Housing for the two rotors of an oil-injected screw compressor; 200 a year.

- Origin: male axis, suction end of the rotor chamber; x to the female, y to discharge, z up (mm).
- Rotors: 134.88 and 113.88 across, 99 apart, in a chamber 190 long. Radial gap 0.06.
- Suction bearings, from y -25 outward: male 40 x 80 x 23, female 30 x 62 x 20. Only the male shaft leaves, toward the motor.
- Motor bell at y -60: 130 register, four M12 screws on a 186 circle.
- Seal cover at y -65, piloted in the male's bearing seat: six M8 screws on a 100 circle.
- Discharge housing at y 190: eight M12 screws, 89.5 from the male axis and 79 from the female; two 8 mm dowels.
- Intake valve at (55, 50, 118): 96 opening, four M10 screws on a 116 square.
- Foot at (50, 122, -100): two M12 bolts, 44 apart.
- Eye bolt for lifting at (0, 177, 103): M10.
- Oil: G3/4 at (-112, 115, 0), 44 l/min at 16 bar, 85 °C; return G1/4 at (-48, 90, 88).
- Bearing oil: 6.8 mm oilways meet the discharge housing at (-85.5, 190, 0), going out, and (174, 190, 0), coming back. An M8 nozzle with a 1.2 mm bore feeds the suction bearings; G1/8 plugs close the cross-drillings.
- Pressure: up to 17.6 bar.

A gap of 0.06 mm round both rotors decides how this housing is made. Rotor bores, bearing seats and dowel holes are cut in one setting, so that no re-clamping shifts one axis against another.

Grey iron suits the shape. A sand core forms the inlet and the curved suction ports in the end wall, which could hardly be milled. The bores get 3 mm of stock. The wall is 13 mm thick. Round a single bore it would carry only 1.76 x 67.5 / 13 = 9 MPa, but these two bores open into each other, so the pressure also bends it. A plain ring of this section would take a moment of about 3200 Nmm per mm of length at its sides. That is 6 x 3200 / 13² = 114 MPa, and the pull adds 1.76 x 223.5 / (2 x 13) = 15 MPa: 129 MPa in all, about half the strength of EN-GJL-250. Grey iron under pressure should see no more than a quarter, and a ring bent so far would draw its sides in by some tenths of a millimetre, onto rotors that have 0.06. So the wall carries load and keeps the gap, and the iron must be of that grade or better. The end wall, the flange and the pads relieve it. Two hoops surround it. How far all these help is not worked out here, so the wall is not yet proven. A first casting, closed with its discharge housing, must hold water at 1.5 x 17.6 = 26.4 bar. At 17.6 bar, strain gauges on the wall must show no more than 250 / 4 = 62 MPa, and dial gauges on its sides no more than 0.03 mm, half the gap. If it fails, the wall must be made thicker.

The male's bearing seat is open toward the motor. The female's is bored from the chamber and closed behind, so only one shaft needs a seal.

The register for the bell is cut on the male axis, which keeps motor and rotor in line. Intake and foot have raised pads, so the barrel round them stays as cast.

Behind the oil port a 5 mm hole sets the flow: 0.6 x 19.6 mm² x 62 m/s = 44 l/min at 16 bar.

The part in CadQuery (millimetres):

```python
"""Rotor housing."""

import math
import cadquery as cq

DRAFT = 2
CAST_R = 4
EDGE_R = 3
STOCK = 3
PRESS = 0.03
PILOT_GAP = 0.1
BELL_T, BELL_R, BELL_SPIGOT, BELL_PCD = 20, 120, 130, 186
CENTRES, MALE_R, FEMALE_R, ROTOR_L = 99, 67.5, 57, 190  # the radii are those of the bores
HOUSING_WALL, FLANGE_RIM, FLANGE_T, SUCTION_WALL, SPIGOT_H = 13, 38, 25, 60, 5
RIB_Y, RIB_W = (15, 55), 15
INLET_AT, INLET_D, INLET_PAD, INLET_PAD_R, INLET_FLOOR = (55, 50, 118), 96, 150, 16, 35
SUCTION_RECESS, SUCTION_THROAT = 12, (50, 55)
MALE_SUCTION, FEMALE_SUCTION = (56, 24, -35, -235), (46, 16, 220, 190)  # axial ports: radius, width, first angle, arc
FOOT_AT, FOOT_PAD, EYE_AT = (50, 122, -100), (100, 56), (0, 177, 103)
RING_LAND = 5
SEAL_COVER_PCD = 100
INJECTION_AT = (-112, 115, 0)
BOLT_RIM = 22
OILWAY_RIM = 18
OILWAY_RIB = 22
OILWAY_D = 6.8
NOZZLE, NOZZLE_DEPTH, INJECTION_D = (8, 8, 1.2), 23, 5  # NOZZLE: thread, length, bore
SUCTION_FEED_Y = -20
RETURN_Y = 100
NU2208 = dict(bore=40, outside=80, width=23)
NU2206 = dict(bore=30, outside=62, width=20)
NECK_L = 25
AIR_END_BOLT_PITCH = 44
# ISO 228
G8 = dict(d=9.73, pitch=0.907, length=8, bore=4, boss=18, core=8.8)
G4 = dict(d=13.16, pitch=1.337, length=12, bore=6, boss=25, core=11.8)
G34 = dict(d=26.44, pitch=1.814, length=16, bore=19, boss=38, core=24.5)
TAP_DRILL = {8: 6.8, 10: 8.5, 12: 10.2}
PITCH = {8: 1.25, 10: 1.5, 12: 1.75}
BOLT_ANGLES = (80, 145, 215, 280), (90, 30, -30, -90)
FEED_X, RETURN_X = 2 - MALE_R - FLANGE_RIM, CENTRES + FEMALE_R + FLANGE_RIM - 2
FEMALE_END = -NECK_L - NU2206["width"] - 1

# machined faces, looking outwards
NOSE = cq.Plane((0, -SUCTION_WALL - SPIGOT_H, 0), (1, 0, 0), (0, -1, 0))
INLET = cq.Plane(INLET_AT, (1, 0, 0), (0, 0, 1))
FOOT = cq.Plane(FOOT_AT, (1, 0, 0), (0, 0, -1))
EYE = cq.Plane(EYE_AT, (1, 0, 0), (0, 0, 1))
FEED_PLUG = cq.Plane((FEED_X, SUCTION_FEED_Y, 0), (0, 1, 0), (-1, 0, 0))
RETURN_PLUG = cq.Plane((RETURN_X, RETURN_Y, 0), (0, 1, 0), (1, 0, 0))
INJECTION_PORT = cq.Plane(INJECTION_AT, (0, 1, 0), (-1, 0, 0))
SCAVENGE_PORT = cq.Plane((-48, 90, 88), (1, 0, 0), (0, 0, 1))


def across(y=0, x=0, z=0):
    """A workplane across the rotor axes, whose normal is +Y."""
    return cq.Workplane(cq.Plane((x, y, z), (1, 0, 0), (0, 1, 0)))


def round_rotors(rim, male_angles, female_angles):
    """Points round both rotor axes, at that distance from the bores."""
    points = []
    for centre, r, angles in ((0, MALE_R + rim, male_angles), (CENTRES, FEMALE_R + rim, female_angles)):
        for a in angles:
            points.append((centre + r * math.cos(math.radians(a)), r * math.sin(math.radians(a))))
    return points


def rounded(w, h, r, angle=0):
    return cq.Sketch().rect(w, h, angle).vertices().fillet(r)


def turned(points, place=cq.Plane.XY()):
    """A profile of (radius, z), revolved about the z of the place."""
    profile = cq.Plane(place.origin, place.xDir, place.yDir * -1)
    return cq.Workplane(profile).polyline(points).close().revolve(360, (0, 0, 0), (0, 1, 0))


def drill(part, mouths, d, depth, thread=0, thread_depth=0, flat=False):
    """Holes that go down the z of the mouths: to a drill's point, or flat."""
    steps = [(thread / 2, 0), (thread / 2, -thread_depth)] if thread else []
    steps += [(d / 2, -thread_depth), (d / 2, -depth)]
    point = 0 if flat else 0.3 * d
    hole = turned([(0, 0), *steps, (0, -depth - point)]).val()
    return part.cut(mouths.eachpoint(lambda place: hole.moved(place), True))


def tap(part, mouths, d, depth):
    """Blind metric threads, drilled three pitches deeper."""
    return drill(part, mouths, TAP_DRILL[d], depth + 3 * PITCH[d], d, depth)


def port(part, place, pipe):
    """A blind ISO 228 port."""
    thread = pipe["length"] + 2
    return drill(part, cq.Workplane(place), pipe["core"], round(thread + 2 * pipe["pitch"]), pipe["d"], thread)


def faced(place, size=(1000, 1000)):
    """The stock that stands over a machined face."""
    return cq.Workplane(place).rect(*size).extrude(6 * STOCK)


def lead_in(d, place, lead=1):
    """A chamfer at the mouth of a bore that goes down the z of the place."""
    return turned([(0, 0), (d / 2 + lead, 0), (d / 2 - 1, -lead - 1), (0, -lead - 1)], place)


def lean(length, angle=DRAFT):
    """How far a wall with draft leans over a length."""
    return length * math.tan(math.radians(angle))


def cast_pad(w, h, r, length, place):
    """A pad of that size at its machined face, with stock."""
    root = rounded(w + 2 * lean(length), h + 2 * lean(length), r + lean(length))
    return cq.Workplane(place).workplane(offset=-length).placeSketch(root).extrude(length + STOCK, taper=DRAFT)


def blend(casting, boss, radius=CAST_R):
    """Joins a boss to the casting, and fillets the edges where they meet."""
    old = cq.Compound.makeCompound(casting.edges().vals() + boss.edges().vals())
    return (
        casting.union(boss)
        .edges()
        .filter(lambda e: old.distance(cq.Vertex.makeVertex(*e.positionAt(0.5).toTuple())) > 0.01)
        .fillet(radius)
    )


def twin(plane, male_r, female_r):
    """The outline round both rotors."""
    c = (male_r - female_r) / CENTRES
    s = math.sqrt(1 - c**2)
    a, b = (male_r * c, male_r * s), (CENTRES + female_r * c, female_r * s)
    return (
        plane.moveTo(*b)
        .lineTo(*a)
        .threePointArc((-male_r, 0), (a[0], -a[1]))
        .lineTo(b[0], -b[1])
        .threePointArc((CENTRES + female_r, 0), b)
        .close()
    )


def twin_plate(male_r, female_r, start, end):
    """A flange or rib round both rotors, thickest at the parting on z = 0."""
    grow = lean(male_r, DRAFT / 2 + 0.2)
    high = male_r + 1
    flanks = (
        cq.Workplane("YZ", origin=(-ROTOR_L, 0, 0))
        .polyline([(start - grow, 0), (start, -high), (end, -high), (end + grow, 0), (end, high), (start, high)])
        .close()
        .extrude(3 * ROTOR_L)
    )
    return twin(across(start - 2 * grow), male_r, female_r).extrude(end - start + 4 * grow).intersect(flanks)


def barrel():
    """The wall round both rotors, with a rib along each oilway."""
    outline = cq.Face.makeFromWires(twin(cq.Workplane("XY"), MALE_R + HOUSING_WALL, FEMALE_R + HOUSING_WALL).val())
    ribs = [
        cq.Face.makeFromWires(cq.Wire.makeCircle(OILWAY_RIB / 2, cq.Vector(x, 0, 0), cq.Vector(0, 0, 1)))
        for x in (-MALE_R - OILWAY_RIM, CENTRES + FEMALE_R + OILWAY_RIM)
    ]
    outline = outline.fuse(*ribs).clean().Faces()[0]
    corners = [v for v in outline.Vertices() if 1 < abs(v.Y) < OILWAY_RIB]
    outline = outline.fillet2D(2 * CAST_R, corners).moved(cq.Location(across(-SUCTION_WALL).plane))
    return cq.Workplane(obj=cq.Solid.extrudeLinear(outline, cq.Vector(0, SUCTION_WALL + ROTOR_L, 0)))


def rib(y):
    """A hoop round the barrel, with sloping flanks."""
    path = twin(across(y), MALE_R + HOUSING_WALL, FEMALE_R + HOUSING_WALL)
    section = cq.Plane(path.val().positionAt(0), (0, 1, 0), path.val().tangentAt(0))
    return (
        cq.Workplane(section)
        .placeSketch(rounded(RIB_W, RIB_W, RIB_W / 3, 45))
        .sweep(path, transition="transformed")
    )


def housing_pattern():
    """The outside of the rotor housing as cast, parted through both rotor axes."""
    front = -SUCTION_WALL - STOCK
    part = barrel()
    part = blend(part, twin_plate(BELL_R, FEMALE_R + FLANGE_RIM, front, BELL_T - SUCTION_WALL))
    part = blend(part, twin_plate(MALE_R + FLANGE_RIM, FEMALE_R + FLANGE_RIM, ROTOR_L - FLANGE_T, ROTOR_L + STOCK))
    part = blend(part, cast_pad(INLET_PAD, INLET_PAD, INLET_PAD_R, 75, INLET))
    part = blend(part, cast_pad(*FOOT_PAD, 10, 45, FOOT))
    r = G4["boss"] / 2
    part = blend(part, turned([(0, STOCK), (r, STOCK), (r + lean(40), -37), (0, -37)], SCAVENGE_PORT), EDGE_R)
    for d, place in ((G34["boss"] + 4, INJECTION_PORT), (G8["boss"] + 8, FEED_PLUG), (G8["boss"] + 8, RETURN_PLUG)):
        boss = turned([(0, STOCK + lean(d)), (d / 2, STOCK), (d / 2, -40), (0, -40)], place)
        part = blend(part, boss, EDGE_R)
    spigot = BELL_SPIGOT / 2 + STOCK
    part = part.union(
        turned(
            [
                (0, front - SPIGOT_H - lean(2 * spigot)),
                (spigot, front - SPIGOT_H),
                (spigot + 3 * SPIGOT_H, -SUCTION_WALL),
                (0, -SUCTION_WALL),
            ],
            across().plane,
        )
    )
    for y in RIB_Y:
        part = part.union(rib(y))
    return part


def core_rod(plane, d, length, blind="<Y"):
    """A round core, whose blind end leaves a fillet in the casting."""
    return plane.circle(d / 2).extrude(length).faces(blind).edges().fillet(EDGE_R)


def suction_slot(centre, r, wide, first, arc):
    """The outline of an axial port: a slot along an arc, with round ends."""

    def rim(radius, part):
        angle = math.radians(first + arc * part)
        return centre + radius * math.cos(angle), radius * math.sin(angle)

    inner, outer = r - wide / 2, r + wide / 2
    return (
        across(-SUCTION_RECESS)
        .moveTo(*rim(outer, 0))
        .threePointArc(rim(outer, 0.5), rim(outer, 1))
        .tangentArcPoint(rim(inner, 1), relative=False)
        .threePointArc(rim(inner, 0.5), rim(inner, 0))
        .tangentArcPoint(rim(outer, 0), relative=False)
        .close()
    )


def housing_core(prints=4 * STOCK):
    """Both bores, the bearing rooms, the inlet, and the axial suction ports in the end wall."""
    x, y, top = INLET_AT
    throat, throat_z = rounded(*SUCTION_THROAT, 10), INLET_FLOOR + SUCTION_THROAT[1] / 2
    deep = SUCTION_RECESS + 3 * STOCK
    ports = (
        suction_slot(0, *MALE_SUCTION)
        .extrude(deep)
        .union(suction_slot(CENTRES, *FEMALE_SUCTION).extrude(deep))
        .union(across(-SUCTION_RECESS, x, throat_z).placeSketch(throat).extrude(deep))
    )
    outline = ports.faces("<Y").val().outerWire()
    neck_start = -SUCTION_WALL - SPIGOT_H - prints
    return (
        across(-SUCTION_RECESS)
        .add(outline)
        .toPending()
        .extrude(deep)
        .faces("<Y")
        .edges()
        .fillet(EDGE_R)
        .union(across(0, x, throat_z).placeSketch(throat).extrude(y))
        .union(core_rod(across(STOCK), 2 * (MALE_R - STOCK), ROTOR_L + prints - STOCK))
        .union(core_rod(across(STOCK, CENTRES), 2 * (FEMALE_R - STOCK), ROTOR_L + prints - STOCK))
        .union(across(neck_start).circle(NU2208["outside"] / 2 - RING_LAND - STOCK).extrude(2 * STOCK - neck_start))
        .union(core_rod(across(FEMALE_END - 3, CENTRES), NU2206["outside"] - 2 * RING_LAND, 2 * STOCK - FEMALE_END + 3))
        .union(core_rod(cq.Workplane("XY", origin=(x, y, INLET_FLOOR)), INLET_D, top + prints - INLET_FLOOR, "<Z"))
    )


part = housing_pattern().cut(housing_core())

# machined faces
part = (
    part.cut(faced(across(ROTOR_L).plane))
    .cut(faced(NOSE))
    .cut(
        cq.Workplane("XZ", origin=(0, -SUCTION_WALL, 0))
        .circle(2 * ROTOR_L)
        .circle((BELL_SPIGOT - PILOT_GAP) / 2)
        .extrude(SPIGOT_H)
    )
    .cut(faced(INLET, (INLET_PAD + 10, INLET_PAD + 10)))
    .cut(faced(FOOT, (FOOT_PAD[0] + 10, FOOT_PAD[1] + 10)))
)
for d, places in ((G34["boss"] + 8, [INJECTION_PORT]), (28, [FEED_PLUG, RETURN_PLUG, SCAVENGE_PORT, EYE])):
    for place in places:
        part = part.cut(cq.Workplane(place).circle(d / 2).extrude(3 * STOCK))

# bores for the rotors and their bearings
male_seat, female_seat = NU2208["outside"] - PRESS, NU2206["outside"] - PRESS
female_room = NECK_L + NU2206["width"]
part = (
    part.cut(across().circle(MALE_R).extrude(ROTOR_L))
    .cut(across(0, CENTRES).circle(FEMALE_R).extrude(ROTOR_L))
    .cut(across(-SUCTION_WALL).circle(NU2208["outside"] / 2 - RING_LAND).extrude(SUCTION_WALL))
    .cut(across(-SUCTION_WALL - SPIGOT_H).circle(male_seat / 2).extrude(SUCTION_WALL + SPIGOT_H - NECK_L))
    .cut(across(-female_room, CENTRES).circle(female_seat / 2).extrude(female_room))
    .cut(lead_in(male_seat, NOSE))
    .cut(lead_in(female_seat, across(0, CENTRES).plane))
)

# threads
flange_holes = across(ROTOR_L).pushPoints(round_rotors(BOLT_RIM, *BOLT_ANGLES))
bell_holes = cq.Workplane("XZ", origin=(0, -SUCTION_WALL, 0)).polarArray(BELL_PCD / 2, 45, 360, 4)
part = drill(part, flange_holes, 12, FLANGE_T + CAST_R, flat=True)
part = tap(part, bell_holes, 12, BELL_T + CAST_R)
part = tap(part, cq.Workplane(NOSE).polarArray(SEAL_COVER_PCD / 2, 0, 360, 6), 8, 16)
part = tap(part, cq.Workplane(INLET).rarray(116, 116, 2, 2), 10, 20)
part = tap(part, cq.Workplane(EYE), 10, 20)
part = tap(part, cq.Workplane(FOOT).rarray(AIR_END_BOLT_PITCH, 1, 2, 1), 12, 20)
part = port(part, INJECTION_PORT, G34)
part = port(part, FEED_PLUG, G8)
part = port(part, RETURN_PLUG, G8)
part = tap(part, cq.Workplane(FEED_PLUG), NOZZLE[0], NOZZLE_DEPTH + NOZZLE[1] + 2)
part = port(part, SCAVENGE_PORT, G4)
part = drill(part, cq.Workplane(SCAVENGE_PORT), G4["bore"], 45)

# dowels
part = drill(part, across(ROTOR_L).pushPoints(round_rotors(BOLT_RIM, (112,), (-60,))), 8, 14, flat=True)

# oilways to the bearings, and back from them
part = drill(part, across(ROTOR_L, -MALE_R - OILWAY_RIM), OILWAY_D, ROTOR_L - SUCTION_FEED_Y + 3)
part = drill(part, across(ROTOR_L, CENTRES + FEMALE_R + OILWAY_RIM), OILWAY_D, ROTOR_L - RETURN_Y + 3)
part = drill(part, cq.Workplane(FEED_PLUG), OILWAY_D, CENTRES - FEED_X)
part = drill(part, cq.Workplane(RETURN_PLUG), OILWAY_D, FLANGE_RIM)
part = drill(part, cq.Workplane(INJECTION_PORT), INJECTION_D, -INJECTION_AT[0] - MALE_R + 2)  # 44 l/min

result = part
```
